Two side pins carry a welding gun's electric cylinder and let it swing as the gun opens. Each one seats in a round pocket in an aluminium block, 42 mm in diameter and 4.5 deep. The pocket's floor has three M4 threads, 10 deep, on radius 15 at 0, 135 and 225 degrees from the forward direction. Measured outward from that floor, the gun's bush has its shoulder at 8 mm and runs to 24, and takes a 20 f7 pin. The peak load is 6.75 kN on each pin, across its axis and in either direction, with constant small swings and some spatter. Yearly need: 600.

The pin is a short cantilever. The bush bears on 12.7 mm of it, between a neck at the root and the chamfer at the end. With 6.75 kN at the middle of that length, 8.85 mm from the flange, the 18 mm neck sees 6,750 x 8.85 / 570 = 105 MPa, little for 42CrMo4. I choose that steel because it hardens: the pin swings in a bush, so it is induction hardened to 54 HRC and ground to size. Nickel plating keeps rust off.

Pin and flange are turned as one piece. A 1 mm fillet at the root softens the corner where bending peaks. The gun's bush starts at that same corner, and on a pin of full diameter down to the flange, a bush with a sharp edge would ride on the fillet and stop about 0.8 mm short. So I neck the pin to 18 mm for its first 1.5 mm and widen it to full size over the next 1 mm. The fillet then lies within the pin's diameter, and the bush reaches the flange whatever its edge. The neck also lets the grinding wheel run out. It takes 2.5 mm of bearing length from the bush, and the mean pressure on the 12.7 mm left is 6,750 / (20 x 12.7) = 27 MPa, which a PTFE-lined steel bush carries easily.

The flange fills the 42 mm pocket with 0.03 mm of play, so the pocket's wall takes the thrust and the screws only resist tipping, for which they are class 10.9. It is 8 mm thick, which puts its face at the gun's shoulder. The screw heads sink 4.2 mm into it, so a 4 mm head stays below that face and can't rub on the gun. That leaves 3.8 mm under each head.

The part in OpenSCAD (millimetres):

```openscad
// Trunnion.

$fn = 96;
eps = 0.01;

clearance_4 = 4.5;
slip_play = 0.03;
trunnion_d = 42;
trunnion_t = 8;
pin_d = 20;  // 20 f7 for the gun's bushes
pin_l = 16;
pin_root = 1;
pin_neck_l = 1.5;  // the neck keeps the root's fillet within the pin's diameter, clear of the bush's edge
trunnion_screw_r = 15;
trunnion_screw_angles = [0, 135, 225];
trunnion_sink_d = 7.5;
trunnion_sink = 4.2;
trunnion_chamfer = 0.5;
pin_chamfer = 0.8;

trunnion_r = (trunnion_d - slip_play) / 2;
pin_fit = pin_d - slip_play;
pin_r = pin_fit / 2;
pin_neck_r = pin_r - pin_root;
pin_end = trunnion_t + pin_l;

// The half section that revolves about Z into the turned piece.
module half_section() {
    polygon([
        [0, 0],
        [trunnion_r - trunnion_chamfer, 0],
        [trunnion_r, trunnion_chamfer],
        [trunnion_r, trunnion_t - trunnion_chamfer],
        [trunnion_r - trunnion_chamfer, trunnion_t],
        // the root's fillet
        for (a = [270 : -5 : 180])
            [pin_neck_r + pin_root * (1 + cos(a)), trunnion_t + pin_root * (1 + sin(a))],
        [pin_neck_r, trunnion_t + pin_neck_l],
        [pin_r, trunnion_t + pin_neck_l + pin_root],
        [pin_r, pin_end - pin_chamfer],
        [pin_r - pin_chamfer, pin_end],
        [0, pin_end]
    ]);
}

// A hole down from the origin.
module drilled(d, depth) {
    translate([0, 0, -depth])
        cylinder(d = d, h = depth + eps);
}

module trunnion() {
    difference() {
        rotate_extrude() half_section();
        for (a = trunnion_screw_angles)
            rotate([0, 0, a])
                translate([trunnion_screw_r, 0, trunnion_t]) {
                    drilled(trunnion_sink_d, trunnion_sink);
                    drilled(clearance_4, trunnion_t + eps);
                }
    }
}

trunnion();
```
